- Job: close the battery bay under a small toy quadcopter, carry its cell, and hold the cell's connector so that it comes out with the lid.
- Datum: centre of the bay's mouth, z up into the bay, z = 0 flush with the rim.
- Mouth: 31.6 (x) by 31.8 mm (y), its corners cut by R24.2 arcs about (±26, ±24.9).
- Cell: 6 mm thick (x ±3), 30 long, 4.6 g; its lower edge and four rib ends near (±4.1, ±13.6) rest at z 1.1.
- Two posts at (±12.8, 0) end at z 10.3, with 1.2 mm pilot holes 4.6 deep.
- Mated connector: 3.2 x 5.2 x 9.5 mm, on the -x side, kept off the soft pouch.
- An aerial wire crosses x 5 to 10, y -10 to 1; stay below z 1.5 there.
- A fall loads the lid with 13.5 N from the cell.
- Opens only with a tool; fasteners stay with it. 200,000 a year.

A 1.1 mm plate fills the mouth with 0.2 mm of play all round. It is injection moulded in PP, which can flex at a snap hook. Two keels, 2.5 mm high beside the cell, stiffen its narrow ends.

The posts end deep in the bay, so a hollow column rises to each. A 1.7 x 10 mm screw with a 1.1 mm neck is driven once through a 1.0 mm web with a 1.3 mm hole. After that the web runs on the neck and keeps the screw. The undone thread, 4 mm long, drops back into the column's bore, which is 5 mm deep. Each screw takes about 7 N in a fall.

The connector lies between a tall fence, which guards the pouch, and a hook 0.9 mm thick with a 0.5 mm barb. Over its 5.2 mm length the hook strains by 1.5 x 0.9 x 0.5 / 5.2² = 2.5%. A window in the plate under the barb lets the mould form it without a slide. Eight slots vent the bay.

The part in build123d (millimetres):

```python
"""Battery cover. Its outer face lies on z = 0; CAGE_Z, BAY_Z, POST_Z and CAPTIVE_Z count from a level 4.7 mm below it."""

from math import radians, tan
from build123d import *

CAGE_Z = 17.1  # from here the bay's outside tapers down to its mouth
WALL = 0.8
FLAT = 1.1  # roof, floors and flat walls
DRAFT, RIB_DRAFT = 1, 0.5  # on curved walls, and on ribs and flats
SHUT_OFF = 3  # where steel shuts on steel
SLOPE = tan(radians(DRAFT))
PLAY = 0.15  # at the barb's underside the hook's window reaches so far past JAW_L at each end; it widens downward
SIDE_R = 1.2
BAY_X = 17.1
BAY_Y = 17.2
BAY_Z = 4.7
BAY_FLANK, BAY_FLANK_R = (26, 24.9), 23.2  # the bay narrows to the cell's thickness at its ends
LEAD_IN = 0.3
POST_X = 12.8
POST_Z = 15
PAIR_W = 3.2
PAIR_H = 5.2
PAIR_L = 9.5
PLUG_OUT = 2.5
BAY_TAPER = (CAGE_Z - BAY_Z) * SLOPE  # so much the bay's outside narrows down to its mouth
COVER_PLAY = 0.2
KEEL_X, KEEL_T, KEEL_L, KEEL_H = 3.95, 0.9, 23, 2.5  # two keels beside the cell stiffen the cover's ends
JAW_L, JAW_BARB, JAW_TIP = 3, 0.5, 1.4  # a hook snaps over the cell's socket with 3 N, and keeps it against a fence
PAIR_X = -KEEL_X - KEEL_T / 2 - PAIR_W / 2
CAPTIVE_L = 10
CAPTIVE_THREAD = 4
CAPTIVE_Z = POST_Z + CAPTIVE_THREAD - CAPTIVE_L  # where their heads bear
KEEPER_D, KEEPER_T = 1.3, 1  # each is driven once through this web, which then runs on its neck and keeps it
TURRET_D, WELL_D, SPACER_D, SPACER_BORE = 5.2, 3.7, 3.6, 2  # the undone thread falls back into the spacer's bore
VENTS, VENT_W = [(6, 5.6, 5), (8.3, 4.5, 2.8)], 1.1  # x, y and length of the slots
UP = (Align.CENTER, Align.CENTER, Align.MIN)
OUTWARD = (Align.MIN, Align.CENTER)
HOOK_PLACE = Location((PAIR_X - PAIR_W / 2, 0))


def bay_plan(inset=0.0, end_inset=0.0):
    with BuildSketch() as plan:
        Rectangle(2 * (BAY_X - end_inset), 2 * (BAY_Y - end_inset))
        with GridLocations(2 * BAY_FLANK[0], 2 * BAY_FLANK[1], 2, 2):
            Circle(BAY_FLANK_R + inset, mode=Mode.SUBTRACT)
        fillet(plan.vertices(), max(SIDE_R - inset, 0.5))
    return plan.sketch


def drafted(plan, wide_z, narrow_z, angle=DRAFT):
    """A plan drawn at wide_z and extruded to narrow_z with the mould's draft."""
    neutral = Plane((0, 0, wide_z), z_dir=(0, 0, narrow_z - wide_z))
    with BuildPart() as solid:
        with BuildSketch(Plane.XY.offset(wide_z)):
            add(plan)
        extrude(amount=narrow_z - wide_z)
        draft(solid.faces().filter_by(Plane.XY, reverse=True), neutral, angle)
    return solid.part


def block(length, width, wide_z, narrow_z):
    with BuildSketch() as plan:
        Rectangle(length, width)
    return drafted(plan.sketch, wide_z, narrow_z, RIB_DRAFT)


def pin(diameter, narrow_z, wide_z):
    """A round post or core pin with draft; diameter holds at its narrow end."""
    with BuildSketch() as plan:
        Circle(diameter / 2 + abs(wide_z - narrow_z) * SLOPE)
    return drafted(plan.sketch, wide_z, narrow_z)


def hook_window():
    """The mould's way through the cover to the barb's underside; the hook's face lies on x = 0."""
    tip = Plane.XY.offset(FLAT + PAIR_H)
    with BuildPart() as blade:
        with BuildSketch(tip):
            Rectangle(2 * JAW_BARB, JAW_L + 2 * PLAY, align=OUTWARD)
        extrude(amount=-FLAT - PAIR_H)
        draft(blade.faces().sort_by(Axis.X)[0], tip, RIB_DRAFT)
        draft(blade.faces().filter_by(Plane.XY, reverse=True).sort_by(Axis.X)[1:], tip, SHUT_OFF)
    return blade.part


top, seat, catch = POST_Z - BAY_Z, CAPTIVE_Z - BAY_Z, FLAT + PAIR_H
with BuildPart() as hook:
    with BuildSketch(Plane.XZ):
        Polygon((-KEEL_T, FLAT), (0, FLAT), (0, catch), (JAW_BARB, catch), (JAW_BARB, catch + LEAD_IN), (-LEAD_IN, catch + JAW_TIP), (PAIR_H * SLOPE - KEEL_T, catch + JAW_TIP), align=None)
    extrude(amount=JAW_L, both=True)
    add(block(4 * KEEL_T, JAW_L, FLAT, catch + JAW_TIP), mode=Mode.INTERSECT)
with BuildPart() as cover:
    with BuildSketch():
        add(bay_plan(BAY_TAPER + WALL + COVER_PLAY, BAY_TAPER + FLAT + COVER_PLAY))
        for x, y, length in VENTS:
            with GridLocations(2 * x, 2 * y, 2, 2):
                SlotOverall(length, VENT_W, rotation=90, mode=Mode.SUBTRACT)
    extrude(amount=FLAT)
    with GridLocations(2 * KEEL_X, 0, 2, 1):
        add(block(KEEL_T, KEEL_L, FLAT, FLAT + KEEL_H))
    chamfer(cover.edges().group_by(Axis.Z)[-1], 0.2)
    with Locations((-KEEL_X, -PLUG_OUT / 2)):  # the fence between socket and pouch
        add(block(KEEL_T, PAIR_L, FLAT, catch + JAW_TIP))
    chamfer(cover.edges().group_by(Axis.Z)[-1], 0.2)
    add(HOOK_PLACE * hook.part)
    add(HOOK_PLACE * hook_window(), mode=Mode.SUBTRACT)
    with GridLocations(2 * POST_X, 0, 2, 1):
        add([pin(TURRET_D, seat + KEEPER_T, FLAT), pin(SPACER_D, top, seat + KEEPER_T)])
        add([pin(WELL_D, seat, 0), pin(SPACER_BORE, seat + KEEPER_T, top)], mode=Mode.SUBTRACT)
        Cylinder(KEEPER_D / 2, top, align=UP, mode=Mode.SUBTRACT)
        Cone(WELL_D / 2 + LEAD_IN, WELL_D / 2, LEAD_IN, align=UP, mode=Mode.SUBTRACT)

result = cover.part
```
